The battery bay of our flameproof hull needs a lid, 150 a year. Measure from the middle of the deck opening, on the deck's top face.

The opening is 476 x 296 with corners of radius 30. A sealing cord's groove runs round it, its inner edge 20 mm outside the opening. Twenty blind M8 holes lie on a 540 x 360 rectangle at a pitch of 90; the corner ones stand 4 further in each way.

From the inside to the cord, the joint must be at least 25 mm long with a gap of 0.1. Explosion pressure is 1 MPa, and the test is 1.5. Two lifting handles each take two M5 screws, at x ±256, y ±45. No hole may go through inside the cord. Stay within 590 x 400. It is opened outdoors by hand for battery service.

The joint is too long for the flat face alone, which gives only 20 mm up to the cord. So the lid has a spigot that enters the opening with a gap of 0.1 all round. It adds 7 mm, less a small chamfer, and makes 26.

S355 plate, 19.05 thick, is laser cut, and the rim is milled down to 12. That leaves the full thickness in the middle, where the plate bends most: 0.485 x 1.5 x 360² / 19.05² = 260 MPa on test. The rim is the tighter place. The edge load peaks at about 244 N/mm, 32 mm from the screws, which gives about 325 MPa against a yield of 345. The pressure test has to prove it.

The outline is 564 x 384, 12 mm beyond the screw lines. The handle threads are blind and 6.2 deep, and about 3 mm of metal stays under the drill's point.

The lid weighs 28 kg, 3 more than the 25 that one person should lift at most. Two people must lift it, one at each handle, and the lid says so: "28 kg - TWO PEOPLE LIFT" is stencilled in white on its black paint, in letters 15 high, just inboard of each handle, where whoever takes hold reads it.

The part in build123d (millimetres):

```python
"""Battery lid."""

import functools
import math
from build123d import *

SIDES = (-1, 1)
PITCH = {3: 0.5, 4: 0.7, 5: 0.8, 6: 1, 8: 1.25, 10: 1.5, 12: 1.75, 16: 2}  # ISO 261 coarse
CLEAR = {3: 3.4, 4: 4.5, 5: 5.5, 6: 6.6, 8: 9, 10: 11, 12: 13, 16: 17}  # clearance drills
CORE = {3: 2.5, 4: 3.3, 5: 4.2, 6: 5, 8: 6.8, 10: 8.5, 12: 10.2, 16: 14}  # tap drills
LEAD = 0.5  # lead-in chamfers
BATTERY_PLATE = 19.05
LID_PITCH, LID_EDGE, LID_T, CORNER_INSET = 90, 12, 12, 4
SPIGOT_GAP, OPENING_INSET, OPENING_R = 0.1, 32, 30
LID_COLUMNS = 6
BATTERY_LID_ROWS = 4
BATTERY_LID_R = 12
BATTERY_THREAD = 9.9
DRIVE_THREAD = 15
HANDLE_X = 256
HANDLE_L = 104
HANDLE_LEG = 14
HANDLE_THREAD = 6.2
HANDLE_SCREW = (HANDLE_L - HANDLE_LEG) / 2
PAYLOAD_SCREW, PAYLOAD_THREAD = 10, 14  # for another lid; this one has no payload screws
FITTING_THREAD = 9.6
CHEEK_THREAD = 10.5
MOUNT_THREAD = 24
BAR_THREAD = 14
STEM_THREAD = 15
SEAT_SCREW_THREAD = 15.5
SEAL_THREAD = 9
SHAFT_THREAD = 24


def half_section(*corners):
    """The section of a turned piece from corners (diameter, z) or (diameter, z, chamfer)."""
    flat = [Vector(c[0] / 2, c[1]) for c in corners]
    points = []
    for k, (corner, p) in enumerate(zip(corners, flat)):
        neighbours = (flat[k - 1], flat[(k + 1) % len(flat)])
        points += [p + (q - p).normalized() * corner[2] for q in neighbours] if len(corner) > 2 else [p]
    with BuildSketch(Plane.XZ) as section:
        with BuildLine():
            Polyline(*points, close=True)
        make_face()
    return section.sketch


def drill_depth(d, thread):
    """Depth of the tap drill's full diameter under a blind thread."""
    return thread + 1.5 * PITCH[d] + 0.1


def drill_point(d, angle=118):
    return d / 2 / math.tan(math.radians(angle / 2))


@functools.cache
def blind_thread(d, thread):
    """What tap drill and tap take out, downward from z = 0."""
    deep = drill_depth(d, thread)
    with BuildPart() as hole:
        revolve(half_section((0, 0), (d, 0), (d, -thread), (CORE[d], -thread), (CORE[d], -deep), (0, -deep - drill_point(CORE[d]))))
    return hole.part


BLIND = {(d, thread): blind_thread(d, thread) for d, thread in (
    (8, BATTERY_THREAD), (8, DRIVE_THREAD), (5, HANDLE_THREAD), (6, FITTING_THREAD), (PAYLOAD_SCREW, PAYLOAD_THREAD), (5, CHEEK_THREAD),
    (16, MOUNT_THREAD), (8, BAR_THREAD), (16, STEM_THREAD), (8, SEAT_SCREW_THREAD), (4, SEAL_THREAD), (12, SHAFT_THREAD))}


def at_height(points, z):
    return [(x, y, z) for x, y in points]


def lid_screws(rows):
    """Screws round a lid, from its middle; those at the corners stand a little further in."""
    a, b = LID_COLUMNS / 2 * LID_PITCH, rows / 2 * LID_PITCH
    return ([(i * (a - CORNER_INSET), j * (b - CORNER_INSET)) for i in SIDES for j in SIDES]
            + [(k * LID_PITCH - a, j * b) for j in SIDES for k in range(1, LID_COLUMNS)]
            + [(i * a, k * LID_PITCH - b) for i in SIDES for k in range(1, rows)])


def opening(rows, grow=0):
    """Width, length and corner radius of a deck's opening."""
    return LID_COLUMNS * LID_PITCH + 2 * (grow - OPENING_INSET), rows * LID_PITCH + 2 * (grow - OPENING_INSET), OPENING_R + grow


def lid_outline(rows, corner):
    return LID_COLUMNS * LID_PITCH + 2 * LID_EDGE, rows * LID_PITCH + 2 * LID_EDGE, corner


HANDLE_HOLES = [(i * HANDLE_X, j * HANDLE_SCREW) for i in SIDES for j in SIDES]
rows = BATTERY_LID_ROWS
corner = BATTERY_LID_R
stock = BATTERY_PLATE
fittings = ()

with BuildPart() as plate:
    with BuildSketch():
        RectangleRounded(*lid_outline(rows, corner))
    extrude(amount=LID_T)
    chamfer(plate.edges().group_by(Axis.Z)[-1], LEAD)
    with BuildSketch():  # spigot
        RectangleRounded(*opening(rows, -SPIGOT_GAP))
    extrude(amount=LID_T - stock)
    chamfer(plate.edges().group_by(Axis.Z)[0], LEAD)
    with Locations(*lid_screws(rows)):
        Hole(CLEAR[8] / 2)
    with Locations(*at_height(HANDLE_HOLES, LID_T)):
        add(BLIND[5, HANDLE_THREAD], mode=Mode.SUBTRACT)
    for spot, d, deep in fittings:
        with Locations((*spot, LID_T)):
            add(BLIND[d, deep], mode=Mode.SUBTRACT)

# After painting, "28 kg - TWO PEOPLE LIFT" is stencilled in white on the top, inboard of each handle
result = plate.part
```
